Lower half of a rewirable 10 A cable plug's housing, 500,000 a year. Millimetres: y back from the mouth, z up from the seam, x from the middle.
- Outlet recess: 24.4x16.3, 17 deep.
- Contact carrier, lowered in: 22.9x12.1, y 17–20; rear tenon 16x1.4, 1.2 deep; face rebated 1.4 beyond x ±10.7, below z 1.4; keys reach x ±3.35.
- Live terminals: 6.6 wide at x ±8.15, underside z −2.2, rear y 30.8.
- Earth terminal: 6.8 wide, underside z −0.6, rear y 35.8, hole 4.4 at y 26.8.
- Cover: M2x12 screw through that hole, seat z 6.05, into an ISO 4032 nut that must stay put; cover's boss z 4.95.
- Cord clamp: underside z 0.2; 2.2x9.5 screws at x ±6.5, y 48.3, seated z 2.9–5.25; cords 6–8, pull 60 N.
- Sleeve: neck 9.5, flange 12x1.6 ending y 55.3; rear face y 57.3.
- Live metal to outside: 5 along surfaces; V-0.

Nearly every other piece lies in this one, so it must take all but the nut from above. I mould it in PBT-GF30 V0 in a straight pull, with drafted ribs and no undercuts.

A groove and two guide ribs hold the carrier. Barriers 1.3 mm thick and 12 high part the terminals, and a seat under each plate's end takes the driver's push. The lip at the seam is 1.2 mm high, and 2.8 beside the live terminals to lengthen the way out.

A 4.25 mm post passes through the earth terminal's hole and encloses the cover screw. The nut enters a hexagonal pocket from below, 3.97 across flats at its roof. Heat-staking then forms a lip 0.85 thick under it, with a 2.6 bore that clears the screw's tip.

The clamp's bosses are 4.8 across with 1.75 pilots. With the thickest cord the screws are seated at z 5.25, 11.4 mm above the floor, and 30 N a side gives about 32 MPa at the root.

CAD program (CadQuery, mm):

```python
"""Base. The mouth lies at y = 0 and the seam at z = 0; the brief's y, back from the mouth, is -y here."""

import math
import cadquery as cq

DRAFT, FINE_DRAFT = 1, 0.5
PLAY = 0.1
RECESS_W, RECESS_H, RECESS_DEPTH = 24.4, 16.3, 17  # 24.25 wide at the foot of its draft
RECESS_R = 0.3  # the lower corners
PIN_W = 4
EARTH_OFFSET = 4
WALL = 2
SHROUD_W, SHROUD_H, SHROUD_L, SHROUD_R = 28.3, 20.3, 18.4, 2.5
GRIP_W, GRIP_H, GRIP_AT, GRIP_R = 27.3, 16.3, 20.4, 0.6
CORNER_AT, LENGTH, REAR_W = 50.3, 57.3, 17.2
ROOM_W, ROOM_H, ROOM_END = GRIP_W - 2 * WALL, GRIP_H - 2 * WALL, LENGTH - WALL
ROOM_CORNER_AT, ROOM_REAR_W, ROOM_R = 49.6, 15, 0.5
EJECTOR_D, EJECTOR_DEPTH, EJECTOR_AT, EJECTOR_PITCH = 4, 0.1, 8.5, (17, 10)
LIP_AT, LIP_W, LIP_H = 2.2, 0.95, 1.2
SHIELD_AT, SHIELD_L, SHIELD_H = 27.5, 12, 2.8  # the lip is higher beside the live terminals
SCREW_AT = 26.8
SINK_DEPTH = 2.1
BOSS_FLOOR = 1.1
POST_D = 4.25
POST_BORE = 2.3
NIP = 0.15  # the post is this short of the cover's boss, so that the screw clamps the rims first
NUT_AF, NUT_H, NUT_Z, NUT_BITE = 4, 1.6, -4, 0.03  # ISO 4032 M2, with its upper face at NUT_Z
NUT_BOSS_L, NUT_ROOF, FIN_T, LEAD_IN = 6.4, 1.5, 1.2, 0.25
STAKE_D, STAKE_BORE, STAKE_T = 4.9, 2.6, 0.85  # the hot punch, and the lip that it forms under the nut's bearing face of 3.1 or more
BARRIER_X, BARRIER_T, BARRIER_END = 4.1, 1.3, 37.5  # a free strand of 8 doesn't reach round it
BARRIER_Z = ROOM_H / 2 - 2 * NIP
SEAT_Z = GRIP_H / 2 - SINK_DEPTH
BOSS_Z = SEAT_Z - BOSS_FLOOR
PLATE_T = 3
TENON_W = 16
TENON_T = 1.4
TENON_H = 1.2
GUIDE_X = 10.8  # where the base's guide ribs begin
PLATE_END = RECESS_DEPTH + PLATE_T
TANG_H = 2.1
EARTH_RISE = 1.6  # the earth pin's root is this much deeper, which brings its screw clear of the cover
POWER_Z, EARTH_Z = -EARTH_OFFSET / 2, EARTH_OFFSET / 2
LEDGE = PIN_W / 2 - PLAY - TANG_H  # where the terminal lies on a power pin, just below its axis
TERMINAL_T = 1.2
TERMINAL_W = 6.6
POWER_SCREW_AT, EARTH_SCREW_AT = 27.5, 32.5
TERMINAL_X = ROOM_W / 2 - 2 * PLAY - TERMINAL_W / 2
POWER_PAD_Z, EARTH_PAD_Z = POWER_Z + LEDGE + TERMINAL_T, EARTH_Z - EARTH_RISE - LEDGE  # their upper faces
CLAMP_AT = 48.3
CLAMP_Z = 0.2
CLAMP_PITCH = 13
CLAMP_W = 7
PILOT_D = 1.75
PILOT_DEPTH = 7.3
CLAMP_BOSS_D = 4.8
SADDLE_DEPTH, SADDLE_PITCH, CORD_R = 4, 3, 5
NECK_D = 9.5
FLANGE_T = 1.6
FLANGE_WALL_W = 20
TERMINALS = [(TERMINAL_X, POWER_SCREW_AT, POWER_PAD_Z), (-TERMINAL_X, POWER_SCREW_AT, POWER_PAD_Z), (0, EARTH_SCREW_AT, EARTH_PAD_Z)]
OUTSIDE = [
    (0, SHROUD_W, SHROUD_H, SHROUD_R),
    (SHROUD_L, SHROUD_W, SHROUD_H, SHROUD_R),
    (GRIP_AT, GRIP_W, GRIP_H, GRIP_R),
    (CORNER_AT, GRIP_W, GRIP_H, GRIP_R),
    (LENGTH, REAR_W, GRIP_H, GRIP_R),
]
RECESS = [(at, RECESS_W, RECESS_H, RECESS_R) for at in (-1, RECESS_DEPTH)]
ROOM = [
    (RECESS_DEPTH - 1, ROOM_W, ROOM_H, ROOM_R),
    (ROOM_CORNER_AT, ROOM_W, ROOM_H, ROOM_R),
    (ROOM_END, ROOM_REAR_W, ROOM_H, ROOM_R),
]


def half_form(rows, draft=DRAFT):
    """The drafted solid through rows, below the seam, with rounded lower corners."""
    lean = math.tan(math.radians(draft))
    sections = []
    for at, w, h, r in rows:
        foot = w / 2 - lean * h / 2
        section = (
            cq.Sketch()
            .polygon([(w / 2, 0), (foot, -h / 2), (-foot, -h / 2), (-w / 2, 0), (w / 2, 0)])
            .vertices("<Y")
            .fillet(r)
        )
        sections.append(section.moved(cq.Location((0, 0, at))))
    form = cq.Workplane("XZ").placeSketch(*sections).loft(ruled=True)
    start, end = rows[0][0], rows[-1][0]
    ends = (
        cq.Workplane(origin=(0, -(start + end) / 2, 0))
        .rect(2 * SHROUD_W, end - start)
        .extrude(-SHROUD_H, taper=draft)
    )
    return form.intersect(ends)


def half_shell():
    """Shroud, wiring room, the carrier's groove and the sleeve's seat."""
    floor = cq.Workplane(origin=(0, 0, -ROOM_H / 2))
    shell = half_form(OUTSIDE).cut(half_form(RECESS, FINE_DRAFT)).cut(half_form(ROOM))
    # groove for the carrier's tenon
    shell = shell.cut(
        floor.center(0, TENON_T / 2 - PLATE_END)
        .rect(TENON_W + 4 * PLAY, TENON_T + 2 * PLAY)
        .extrude(-TENON_H)
    )
    # wall before the sleeve's flange
    shell = shell.union(
        floor.center(0, FLANGE_T + PLAY + FIN_T / 2 - ROOM_END)
        .rect(FLANGE_WALL_W, FIN_T)
        .extrude(ROOM_H / 2, taper=FINE_DRAFT)
    )
    neck = (
        cq.Workplane("XZ", origin=(0, -LENGTH, 0))
        .circle(NECK_D / 2)
        .extrude(-WALL - FLANGE_T - 2 * FIN_T)
    )
    return shell.cut(neck)


def lap():  # the strip along the inside of the rim where the base's lip laps into the cover
    rim = [(RECESS_W / 2, 0), (RECESS_W / 2, -RECESS_DEPTH), (ROOM_W / 2, -RECESS_DEPTH), (ROOM_W / 2, -ROOM_CORNER_AT), (ROOM_REAR_W / 2, -ROOM_END)]
    outline = [(-x, y) for x, y in rim] + rim[::-1]
    inside = cq.Workplane().polyline(outline).close().extrude(LIP_H)
    return (
        cq.Workplane()
        .polyline(outline)
        .close()
        .offset2D(LIP_W, "intersection")
        .extrude(LIP_H)
        .cut(inside)
        .cut(cq.Workplane().box(NECK_D + WALL, 2 * WALL, 3 * LIP_H).translate((0, -ROOM_END, 0)))
        .cut(cq.Workplane().box(2 * SHROUD_W, 2 * LIP_AT, 3 * LIP_H))
    )


def shield():
    return (
        cq.Workplane(origin=(0, -SHIELD_AT, 0))
        .rarray(ROOM_W + LIP_W, 1, 2, 1)
        .rect(LIP_W, SHIELD_L)
        .extrude(SHIELD_H)
        .edges(">Z")
        .chamfer(LEAD_IN)
    )


def base_blank():
    """As moulded, with the nut's pocket open."""
    floor_z = -ROOM_H / 2
    floor = cq.Workplane(origin=(0, 0, floor_z))
    base = half_shell().union(lap()).union(shield())
    # ejector marks in the shroud's floor
    base = base.cut(
        cq.Workplane(origin=(0, -EJECTOR_AT, -RECESS_H / 2))
        .rarray(*EJECTOR_PITCH, 2, 2)
        .circle(EJECTOR_D / 2)
        .extrude(-EJECTOR_DEPTH)
    )
    # guide ribs before the carrier
    base = base.union(
        floor.center(0, -RECESS_DEPTH - PLAY - FIN_T / 2)
        .rarray(2 * GUIDE_X + FIN_T, 1, 2, 1)
        .rect(FIN_T, FIN_T)
        .extrude(ROOM_H / 2 + LIP_H, taper=FINE_DRAFT)
    )
    # barriers between the three chambers; their ends guide the carrier from behind
    base = base.union(
        floor.center(0, -(PLATE_END + PLAY + BARRIER_END) / 2)
        .rarray(2 * BARRIER_X, 1, 2, 1)
        .rect(BARRIER_T, BARRIER_END - PLATE_END - PLAY)
        .extrude(ROOM_H / 2 + BARRIER_Z, taper=FINE_DRAFT)
    )
    barrier_feet = cq.selectors.BoxSelector(
        (-BARRIER_X - BARRIER_T, -BARRIER_END, floor_z - PLAY),
        (BARRIER_X + BARRIER_T, -PLATE_END - PLAY, floor_z + PLAY),
    )
    base = base.edges("|Y").edges(barrier_feet).fillet(ROOM_R)
    for x, at, z in TERMINALS:  # a seat under the end of each terminal, for the driver's push
        base = base.union(
            floor.center(x, -at - TERMINAL_W / 2 + FIN_T / 4)
            .rect(TERMINAL_W + FIN_T, FIN_T)
            .extrude(ROOM_H / 2 + z - TERMINAL_T - PLAY, taper=FINE_DRAFT)
        )
    # boss over the nut
    base = base.union(
        floor.center(0, -SCREW_AT)
        .rect(2 * BARRIER_X, NUT_BOSS_L)
        .extrude(ROOM_H / 2 + NUT_Z + NUT_ROOF, taper=DRAFT)
    )
    # post that encloses the cover screw
    post_z = NUT_Z + NUT_ROOF
    base = base.union(
        cq.Workplane(origin=(0, -SCREW_AT, post_z))
        .circle(POST_D / 2)
        .extrude(BOSS_Z - NIP - post_z, taper=FINE_DRAFT)
    )
    post_foot = cq.selectors.BoxSelector(
        (-PLAY, -SCREW_AT - PLAY, post_z - PLAY), (PLAY, -SCREW_AT + PLAY, post_z + PLAY)
    )
    base = base.edges(post_foot).fillet(ROOM_R)
    # cord saddle: two ribs between two bosses
    base = base.union(
        floor.center(0, -CLAMP_AT)
        .rarray(1, SADDLE_PITCH, 1, 2)
        .rect(CLAMP_PITCH, FIN_T)
        .extrude(ROOM_H / 2 - SADDLE_DEPTH / 2, taper=DRAFT)
    )
    base = base.cut(
        cq.Workplane("XZ", origin=(0, -CLAMP_AT, CORD_R - SADDLE_DEPTH))
        .circle(CORD_R)
        .extrude(CLAMP_W / 2, both=True)
    )
    base = base.union(
        floor.center(0, -CLAMP_AT)
        .rarray(CLAMP_PITCH, 1, 2, 1)
        .circle(CLAMP_BOSS_D / 2)
        .extrude(ROOM_H / 2 + CLAMP_Z, taper=FINE_DRAFT)
    )
    base = base.cut(
        cq.Workplane(origin=(0, -CLAMP_AT, CLAMP_Z))
        .rarray(CLAMP_PITCH, 1, 2, 1)
        .circle(PILOT_D / 2)
        .extrude(-PILOT_DEPTH)
    )
    base = base.cut(nut_pocket())
    bore = (
        cq.Workplane(origin=(0, -SCREW_AT, NUT_Z))
        .circle(POST_BORE / 2 - PLAY / 2)
        .extrude(BOSS_Z - NUT_Z, taper=-FINE_DRAFT)
    )
    return base.cut(bore)


def nut_pocket():  # from below; its draft leads the nut in and its flats keep it from turning
    depth = GRIP_H / 2 + NUT_Z
    flats = NUT_AF - NUT_BITE
    mouth_flats = flats + 2 * depth * math.tan(math.radians(DRAFT))
    corners = 1 / math.cos(math.pi / 6)  # width over corners for a width over flats of 1
    return (
        cq.Workplane(origin=(0, -SCREW_AT, NUT_Z))
        .polygon(6, flats * corners)
        .workplane(offset=-depth)
        .polygon(6, mouth_flats * corners)
        .loft(ruled=True)
    )


under_nut = cq.Workplane(origin=(0, -SCREW_AT, NUT_Z - NUT_H))
base = (
    base_blank()
    .cut(under_nut.circle(STAKE_D / 2).extrude(-GRIP_H / 2))
    .union(under_nut.circle(STAKE_D / 2).circle(STAKE_BORE / 2).extrude(-STAKE_T))
)

result = base
```
